Please design the piece that ties the two hull walls together low in the nose of a tracked robot. The walls' inner faces are 138 mm apart and the walls are 2 mm thick. From the front axle rearward (x) and the floor up (z), M3 screws come through each wall at (15.5, 46.5) and (28, 46.5). They are driven from outside, and nobody can hold a nut inside.

A battery 112 wide, central between the walls, starts at x 31 with its underside at z 41. Its tray starts at x 40, at the same level as your part. Wheel nuts, 9.2 across corners, sit inside each wall at (28.5, 22.6).

A hard landing puts 35 N on a wheel 29.5 outboard of the wall, which tries to tilt the wall. Users will also tie extra leads to this piece. Indoor use, 2,000 a year.

A shallow channel fits between the walls: a 30 mm long web with a 14 mm flange bent up at each end, in 2 mm aluminium 5052-H32. The flanges lie flat on the walls, and two screws on each side resist the tilting.

The threads have to be in the part itself. Plain 2 mm sheet gives only four turns of M3, so each hole has a collar drawn 1.3 mm inward. That makes 3.3 mm of thread, or 6.6 turns. A turret punch can cut the blank and form and tap the collars, which a laser cannot.

The web's top face is at z 39, 2 mm under the battery, and its rear edge is at x 38.5, 1.5 mm ahead of the tray. Three cross slots, 3 mm wide and 78 to 88 mm long, take cable ties, and there is an 8 mm hole near each end.

The part in CadQuery (millimetres):

```python
"""Lower plate. x runs rearward from its front edge, 8.5 behind the front axle; y is 0 midway between the walls; z runs up from the web's underside, 37 above the floor."""

import cadquery as cq

SHEET, BEND_R = 2, 2
HULL_Y = 71
INNER_Y = HULL_Y - SHEET
CORNER_R, SLOT_W = 2, 3
LOWER_L = 30
LOWER_DEPTH = 14
LOWER_SCREWS = (7, 19.5)
LOWER_HOLE = 9.5
LOWER_SLOTS, LOWER_SLOT_PITCH, LOWER_EYE = (78, 88, 78), 7.5, (53, 8)
COLLAR_D, COLLAR_H = 3 + SHEET, 1.3  # drawn collars lengthen the lower plate's threads
SIDES = {"left": -1, "right": 1}


def cross_plate(length, depth):
    """A web with a flange bent up at each end."""
    inside = (
        cq.Workplane("XY", origin=(0, 0, SHEET))
        .box(length, 2 * (INNER_Y - SHEET), depth, centered=(False, True, False))
        .edges("|X and <Z")
        .fillet(BEND_R)
    )
    return (
        cq.Workplane("XY")
        .box(length, 2 * INNER_Y, depth, centered=(False, True, False))
        .edges("|X and <Z")
        .fillet(SHEET + BEND_R)
        .cut(inside)
        .edges("|Y and >Z")
        .fillet(CORNER_R)
    )


plate = cross_plate(LOWER_L, LOWER_DEPTH)

for k, length in enumerate(LOWER_SLOTS):
    slot = (
        cq.Workplane("XY")
        .center(LOWER_L / 2 + (k - 1) * LOWER_SLOT_PITCH, 0)
        .slot2D(length, SLOT_W, 90)
        .extrude(SHEET)
    )
    plate = plate.cut(slot)

eyes = (
    cq.Workplane("XY")
    .pushPoints([(LOWER_L / 2, -LOWER_EYE[0]), (LOWER_L / 2, LOWER_EYE[0])])
    .circle(LOWER_EYE[1] / 2)
    .extrude(SHEET)
)
plate = plate.cut(eyes)

screws = [(x, LOWER_HOLE) for x in LOWER_SCREWS]
for side in SIDES.values():
    collars = (
        cq.Workplane("XZ", origin=(0, side * (INNER_Y - SHEET), 0))
        .pushPoints(screws)
        .circle(COLLAR_D / 2)
        .extrude(side * COLLAR_H)
    )
    plate = plate.union(collars)

holes = cq.Workplane("XZ").pushPoints(screws).circle(3 / 2).extrude(HULL_Y, both=True)
result = plate.cut(holes)
```
